A camera on an inspection robot is panned by a small gear motor. This gear sits on the motor's shaft and turns the camera's spindle.

Heights are from the top of the plate that carries the motor.
- Spindle gear: 72 teeth, module 1, 20 degrees, thinned by 0.08, stainless steel, 4 wide from 1 to 5; axis 48 from the motor's.
- Motor shaft: 6 mm with a flat, ending at 10.
- A cover hangs at 12.
- Spindle torque: 3.3 N m rated, 6.6 peak, both ways, at 40 deg/s.
- Little backlash, since the picture shows it; the gear must come off for motor changes.
- Closed, greased room.
- 60 a year.

Centres of 48 with a 72-tooth gear leave 24 teeth of module 1, a ratio of 3 to 1. The teeth are thinned by only 0.08, like the spindle's, which keeps backlash to 0.16, or 0.25 degrees at the camera.

Peak torque puts 6.6 / 0.036 = 183 N on a tooth. Over the 4 mm face this bends it at 183 / (4 × 0.34) = 135 MPa, which half-hard C360 brass bears. Brass also runs against stainless steel without galling, and it hobs and taps easily.

Beside the teeth stands a hub, 16 across and 5.5 long, with an M3 set screw that bears on the shaft's flat. That makes the gear removable. In place it reaches from 1 to 10.5, so it clears the cover by 1.5. The blank is turned and the bore reamed before hobbing, so that the teeth run true to the shaft.

CAD program (FreeCAD, mm):

```python
"""Pan pinion. z = 0 is the underside of its teeth, 1 above the top of the motor's plate."""

import math
import FreeCAD as App
import Part
from FreeCAD import Vector


def toward(start, length, angle):
    """The point that lies at a length and an angle from another."""
    return start + Vector(length * math.cos(math.radians(angle)), length * math.sin(math.radians(angle)), 0)


PAN_TEETH = (72, 24)
BACKLASH = 0.08
PAN_FACE = 4
MOTOR_SHAFT = 6


def gear_outline(teeth, backlash=BACKLASH, below=1.25, above=1):
    """Involute teeth of module 1 and 20 degrees, the first along x."""
    pitch_r = teeth / 2
    base, root, tip = pitch_r * math.cos(math.radians(20)), pitch_r - below, pitch_r + above

    def involute(r):
        a = math.acos(min(base / r, 1))
        return math.tan(a) - a

    def flank(r):
        return math.degrees((math.pi / 2 - backlash) / teeth + involute(pitch_r) - involute(r))

    edges, low = [], max(base, root + 0.3)
    for k in range(teeth):
        def spot(r, side, mid=360 * k / teeth):
            return toward(Vector(0, 0, 0), r, mid + side * flank(r))

        following = toward(Vector(0, 0, 0), root, 360 * (k + 1) / teeth - flank(root))
        edges += [
            Part.makeLine(spot(root, -1), spot(low, -1)),
            Part.Arc(spot(low, -1), spot(pitch_r, -1), spot(tip, -1)).toShape(),
            Part.Arc(spot(tip, -1), spot(tip, 0), spot(tip, 1)).toShape(),
            Part.Arc(spot(tip, 1), spot(pitch_r, 1), spot(low, 1)).toShape(),
            Part.makeLine(spot(low, 1), spot(root, 1)),
            Part.makeLine(spot(root, 1), following),
        ]
    return Part.Face(Part.Wire(edges))


def pinion(teeth, face, hub):
    """Teeth from z = 0, then a hub with a set screw that bears on the motor shaft's flat."""
    gear = gear_outline(teeth).extrude(Vector(0, 0, face))
    gear = gear.fuse(Part.makeCylinder(8, face + hub)).removeSplitter()
    gear = gear.cut(Part.makeCylinder(MOTOR_SHAFT / 2, face + hub))
    return gear.cut(Part.makeCylinder(3 / 2, 8, Vector(8, 0, face + hub / 2), Vector(-1, 0, 0)))


result = pinion(PAN_TEETH[1], PAN_FACE, 5.5)
Part.show(result)
```
